An outdoor substation kiosk of up to 5.5 t stands on a welded frame, 3800 x 2100 mm. Design the rail for its long sides. Measure from the rail's middle, outer face and underside.

- Below: welded to the customer's steel foundation.
- On top, 127 up: a door sill with a foot 50 deep, then a floor that starts 51 in and needs 20 of support. M10 sill bolts come down at ±550 and ±1700, 28 in.
- Behind: eight cross members. In front: earth pads at ±1320. End rails of the same height join at the corners.
- Spilt transformer oil may stand against the rail as far as 1390 from the middle.
- Lifting pins, 44.3 in diameter, pass through at ±1680, 63.5 up. A welded plate, 55 to 64.5 in, holds their inner ends.

The crane may hang everything on two diagonal pins, pulling 30 mm outside the rail. We need 240 a year.

The rail must be a wall for oil, a shelf for sill and floor, and a seat for the lifting pins. A rolled S235 channel, 127 x 76.2 x 6.35, does all three, so it is only sawn, drilled and tapped.

Its back faces outward and closes the oil space. The upper flange carries the sill's 50 mm foot and 25 mm of floor; the lower one is welded to the foundation. The ends are mitred at 45 degrees, so that the flanges meet those of the end rails.

Each pin takes 5500 x 9.81 / 2 = 27 kN. Levered about the inner plate, the web carries 27 x 90 / 57 = 43 kN. Bearing is 43 000 / (44.3 x 6.35) = 153 MPa, below the yield of 235. The 44.5 mm pin holes lie beyond the oil.

The sill holes are tapped M10, which saves nuts inside the channel. Bending of the whole frame on two pins is still to be tested.

The model, in CadQuery:

```python
"""Base side rail. Its outer face is at y = -SET_BACK, so each y is 10 less than the distance in from that face."""

import cadquery as cq

BOTH = (-1, 1)
LENGTH = 3800
SET_BACK = 10
BASE_H, BASE_FLANGE, BASE_WALL = 127, 76.2, 6.35
LIFT_PIN_X = 1680
LIFT_PIN_D = 44.3
SILL_BOLT_V, SIDE_BOLT_U = 18, (550, 1700)


def mirrored(*values):
    return sorted(side * value for value in values for side in BOTH)


def channel_section(flange, height, wall):
    """Rolled channel with its back on the second axis."""
    top = height / 2
    return [
        (0, -top),
        (flange, -top),
        (flange, wall - top),
        (wall, wall - top),
        (wall, top - wall),
        (flange, top - wall),
        (flange, top),
        (0, top),
    ]


def mitres(half):
    """Plan of a rail whose outer face, at y = -SET_BACK, ends half to each side."""
    return [(-half, -SET_BACK), (half, -SET_BACK), (half - 200, 200 - SET_BACK), (200 - half, 200 - SET_BACK)]


rail = (
    cq.Workplane("YZ", origin=(0, -SET_BACK, BASE_H / 2))
    .polyline(channel_section(BASE_FLANGE, BASE_H, BASE_WALL))
    .close()
    .extrude(LENGTH / 2, both=True)
)
plan = cq.Workplane("XY").polyline(mitres(LENGTH / 2)).close().extrude(BASE_H)

sill_bolts = (
    cq.Workplane("XY", origin=(0, 0, BASE_H))
    .pushPoints([(u, SILL_BOLT_V) for u in mirrored(*SIDE_BOLT_U)])
    .circle(10 / 2)  # M10
    .extrude(-BASE_WALL)
)
lift_pins = (
    cq.Workplane("XZ", origin=(0, -SET_BACK, 0))
    .pushPoints([(x, BASE_H / 2) for x in mirrored(LIFT_PIN_X)])
    .circle((LIFT_PIN_D + 0.2) / 2)
    .extrude(-SET_BACK)
)

result = rail.intersect(plan).cut(sill_bolts).cut(lift_pins)
```
